Welding current must not stray from a robot's torch mount into its wrist bearings, so this piece parts the mount's metal plate from the steel tool flange and also centres one on the other. The flange has a 50 mm bore and a 62 mm pilot that stands 4 mm proud of a 96 mm shoulder; the plate is 96 mm across, with a 42 mm bore and a recess 48 mm wide and 2.5 mm deep facing the flange. Six M4 screws in insulating sleeves of 5.6 mm pass through on a 56 mm circle, at 22.5, 67.5, 112.5, 157.5, 202.5 and 337.5°, with a 4 mm ceramic pin at 90° on the same circle; the joint sees about 100 V, up to 36 N m, heat and metal dust, and 4,000 are made a year.

The disc is clamped by screws near a hot torch, so it must not creep. Phenolic laminate keeps its thickness under load and heat where most plastics would slacken the joint. It is turned, then drilled.

A 3 mm web lies between the two metal faces. On the flange side a rim, 90 mm outside and 62.1 mm inside, reaches 3 mm down over the pilot. It centres the disc and stops 1 mm short of the shoulder, so the web bears and not the rim. On the other side a 47.9 mm spigot, 2 mm high, centres the plate.

Rim and spigot also lengthen the way for stray current. Metal dust would have to bridge 6 mm of rim outside and 5 mm of wall in the bore, not just the 3 mm web.

The six holes are 5.8 mm for the sleeves, and the pin hole is 4.2 mm, so the pin turns the plate without loading the laminate.

CAD program (OpenSCAD, mm):

```openscad
// Insulating disc.

$fn = 180;

FLANGE_FACE = 100;

function polar(radius, angle) = [radius * cos(angle), radius * sin(angle)];

// Places evenly spaced on a circle of that diameter.
function ring(circle, count, start = 0) =
    [for (k = [0 : count - 1]) polar(circle / 2, start + k * 360 / count)];

TOOL_PILOT = 62;
TOOL_SCREWS = ring(56, 8, 22.5);
TOOL_DOWEL = [0, 28];
TORCH_PLATE_SCREWS = [for (k = [0, 1, 2, 3, 4, 7]) TOOL_SCREWS[k]];
SCREW_BUSH = [5.6, 10, 1.5];

bottom = 97;
shoulder = 103;
top = 105;
outer_r = 90 / 2;
collar_r = 47.9 / 2;
bore_r = 42 / 2;
recess_r = TOOL_PILOT / 2 + 0.05;
chamfer = 0.3;
eps = 0.01;

// The profile of (radius, level), with its outside corners chamfered.
INSULATOR_PROFILE = [
    [recess_r, bottom + chamfer],
    [recess_r + chamfer, bottom],
    [outer_r - chamfer, bottom],
    [outer_r, bottom + chamfer],
    [outer_r, shoulder - chamfer],
    [outer_r - chamfer, shoulder],
    [collar_r, shoulder],
    [collar_r, top - chamfer],
    [collar_r - chamfer, top],
    [bore_r + chamfer, top],
    [bore_r, top - chamfer],
    [bore_r, FLANGE_FACE + chamfer],
    [bore_r + chamfer, FLANGE_FACE],
    [recess_r, FLANGE_FACE]
];

module drilled(places, d) {
    for (at = places)
        translate([at[0], at[1], FLANGE_FACE - 1])
            cylinder(d = d, h = shoulder - FLANGE_FACE + 1 + eps);
}

difference() {
    rotate_extrude()
        polygon(INSULATOR_PROFILE);

    // bush holes
    drilled(TORCH_PLATE_SCREWS, SCREW_BUSH[0] + 0.2);

    // pin hole
    drilled([TOOL_DOWEL], 4.2);
}
```
